- Job: keep a loose PTFE sealing ring in place on the floor of a pump chamber, round the eye of the impeller. The ring must stay free to shift sideways and follow the eye.
- Sealing ring: 42 mm outside, 32.3 mm bore, 1.5 mm thick, lying on the floor.
- Chamber: 304 sheet with a round recess of 100.2 mm bore. Its floor corner has a 1.2 mm radius, and the wall is straight up to 2.6 mm above the floor. There are no holes or threads to use.
- Impeller: its 32 mm eye passes through the middle at 3,450 rpm; its underside turns 4.2 mm above the floor.
- Stage pressure of 1.33 bar holds the ring down in service. At start and in handling only this part holds it.
- Water emulsion with fine grit, up to 60 °C.
- 40,000 a year, two in each pump.

The chamber offers only a plain round wall to hold on to, so the retainer grips it by its own spring. It is pressed from 0.5 mm 304, which makes thin, springy fingers and stands the coolant.

Its rim is slit into 24 fingers about 11 mm wide, flared outward to 100.5 mm. In the 100.2 mm recess each is bent in by 0.15 mm. Their tips trail as they slide in, so a pull outward makes their edges bite. An unslit rim would have to shrink as a hoop and would go in much harder.

The middle is raised to leave 1.9 mm over the floor. The 1.5 mm ring then has 0.4 mm of lift, and at least 0.7 mm a side to follow the eye. The raised part tops out at 2.4 mm, which leaves 1.8 mm under the impeller. A 35 mm hole clears the turning eye by 1.5 mm all round and still overlaps the ring by 3.5 mm.

The model, in build123d:

```python
"""Retainer. Its rim is slit into flared fingers: they slide into the chamber's step and bite against coming out."""

from build123d import *

STACK_D = 110
CHAMBER_T = 1.2
STEP_H = 5
STEP_GAP = 2.5
FLOOR_HOLE = 35
STACK_R = STACK_D / 2
STEP_R = STACK_R - CHAMBER_T - STEP_GAP
RETAINER_R = STEP_R - CHAMBER_T + 0.15  # its fingers spring 0.15 into the step
NECK_RING_D = 42
RETAINER_H, RETAINER_T, RETAINER_LIP, RETAINER_FLARE, FINGERS = 1.9, 0.5, 2.7, 0.7, 24
SUB = Mode.SUBTRACT


def sheet_section(skin, radii, thickness):
    """The section of a formed sheet, which lies to the left of its skin line."""
    with BuildSketch() as section:
        with BuildLine():
            FilletPolyline(*skin, radius=radii)
            offset(amount=thickness, side=Side.LEFT)
        make_face()
    return section.sketch


def drawn(skin, radii, thickness):
    """A round pressing."""
    with BuildPart() as part:
        with BuildSketch(Plane.XZ):
            add(sheet_section(skin, radii, thickness))
        revolve(axis=Axis.Z)
    return part.part


RETAINER_FORM = ([(FLOOR_HOLE / 2, RETAINER_H), (NECK_RING_D / 2 + 0.5, RETAINER_H), (NECK_RING_D / 2 + 1.7, 0),
                  (RETAINER_R - RETAINER_FLARE, 0), (RETAINER_R, RETAINER_LIP)], [RETAINER_T, 2 * RETAINER_T, 2 * RETAINER_T], RETAINER_T)

with BuildPart() as retainer:
    add(drawn(*RETAINER_FORM))
    split(bisect_by=Plane.XY.offset(RETAINER_LIP), keep=Keep.BOTTOM)
    with BuildSketch():
        with PolarLocations(RETAINER_R, FINGERS):
            SlotOverall(10, 2)
    extrude(amount=STEP_H, mode=SUB)

result = retainer.part
```
